**Seat for a pump tube where it enters or leaves a peristaltic head; 400 a year, one for each side of 200 pumps**

- Tubes: soft, 16.2 or 19.3 mm outside, laid in from above by hand. The larger one's centre lies 6 mm below the rotor's axis.
- Datum: the rotor's axis, and the middle of the channel that holds the part.
- Channel: 32 mm wide, floor 27 mm below the axis, 13 mm lower corners. It ends at the head's side, 82 mm out. Its front half is a separate piece, fitted after the part.
- A 5 mm dowel stands 4 mm out of the channel's rear wall, 68 mm out and 4.5 mm below the axis.
- The rotor sweeps 42 mm. Above, a block comes down to 4 mm over the axis.
- A sprung clamp presses the tube down 70 mm out, with 45 N on the large size and 30 N on the small one.
- Liquid pressure pulls the tube along with 19 or 11 N. It must not creep.
- Wiped with water and 70% ethanol.

Two tube sizes have to sit centred and stay put under a modest clamp force, and a V does both. The part is a U-shaped block milled from black acetal, which stands the cleaning and does not cut the tube.

- **V of 90°:** its flanks together press with 45 × √2 = 64 N. At an assumed friction of 0.4 that holds 25 N, against a pull of 19 N. A flat floor would hold 18 N. The small tube gets 17 N against 11 N. Friction is to be tested.
- **Ribs:** four grooves, 2 mm wide and about 1.5 mm deep, give the flanks edges that bite into the soft tube.
- **Opening:** 20 mm wide, so the 19.3 mm tube drops in.
- **Outer end:** it stands 2 mm out of the head. The V stops 8 mm before it, and the rounded mouth lets the tube bend away.
- **Dowel hole:** 5.2 mm, through both side walls, so one part fits left and right. The dowel takes the tube's pull.

The part in build123d (millimetres):

```python
"""Tube guide: x across from the channel's middle, y up from the rotor's axis, z outward along the tube from the inner end, 60 mm out from that axis."""

from math import sqrt
from build123d import *

BASE_T = 20
SUPPORT_Z = 52
TUBE_D = 19.3
GUIDE_X, GUIDE_Y, GUIDE_R, GUIDE_GAP, GUIDE_WALL, GUIDE_PIN = (60, 84), (-27, 3), 13, 20, 5, (68, -4.5)
TUBE_Y, TUBE_END = -6, 76  # the tube lies in a ribbed V inside each guide
SADDLE_Y, SADDLE_GROOVES, GROOVE_W, GROOVE_D, GROOVE_Y = TUBE_Y - TUBE_D / sqrt(2), (2, 5.5, 9, 12.5), 2, 18, -9
CUT = Mode.SUBTRACT


def rounded(*corners):
    """A polygon through (x, y) or (x, y, corner radius)."""
    with BuildSketch(mode=Mode.PRIVATE) as shape:
        with BuildLine():
            Polyline(*[c[:2] for c in corners], close=True)
        make_face()
        for x, y, radius in (c for c in corners if len(c) == 3):
            fillet(shape.vertices().sort_by_distance((x, y))[0], radius)
    return shape.sketch


def symmetric(*half):
    """The same, from its right half."""
    return rounded(*half, *[(-c[0], *c[1:]) for c in reversed(half) if c[0]])


def bore(d, start, end, places=((0, 0),), plane=Plane.XY):
    """Flat-bottomed or through holes along the plane's z, in the piece being built."""
    with Locations(*[plane.location * Pos(x, y, (start + end) / 2) for x, y in places]):
        Cylinder(d / 2, abs(end - start), mode=CUT)


def guide_outlines():
    """The sections through the saddle and through the mouth."""
    half, bottom, top, gap = (SUPPORT_Z - BASE_T) / 2 - 0.1, GUIDE_Y[0] + 0.1, GUIDE_Y[1], GUIDE_GAP / 2
    floors = [(gap, SADDLE_Y + gap, 5.2), (0, SADDLE_Y, 5.2)], [(gap, GUIDE_Y[0] + GUIDE_WALL, 9.5)]
    return [symmetric((half, bottom, GUIDE_R), (half, top, 2.5), (gap, top, 2.5), *floor) for floor in floors]


with BuildPart() as guide:
    for outline, reach in zip(guide_outlines(), (TUBE_END, GUIDE_X[1])):
        with BuildSketch():
            add(outline)
        extrude(amount=reach - GUIDE_X[0])
    fillet(guide.edges().group_by(Axis.Z)[-1], 1.5)
    for z in SADDLE_GROOVES:
        bore(GROOVE_D, z, z + GROOVE_W, [(0, GROOVE_Y)])
    bore(5.2, -GUIDE_GAP, GUIDE_GAP, [(GUIDE_PIN[1], GUIDE_PIN[0] - GUIDE_X[0])], Plane.YZ)

result = guide.part
```
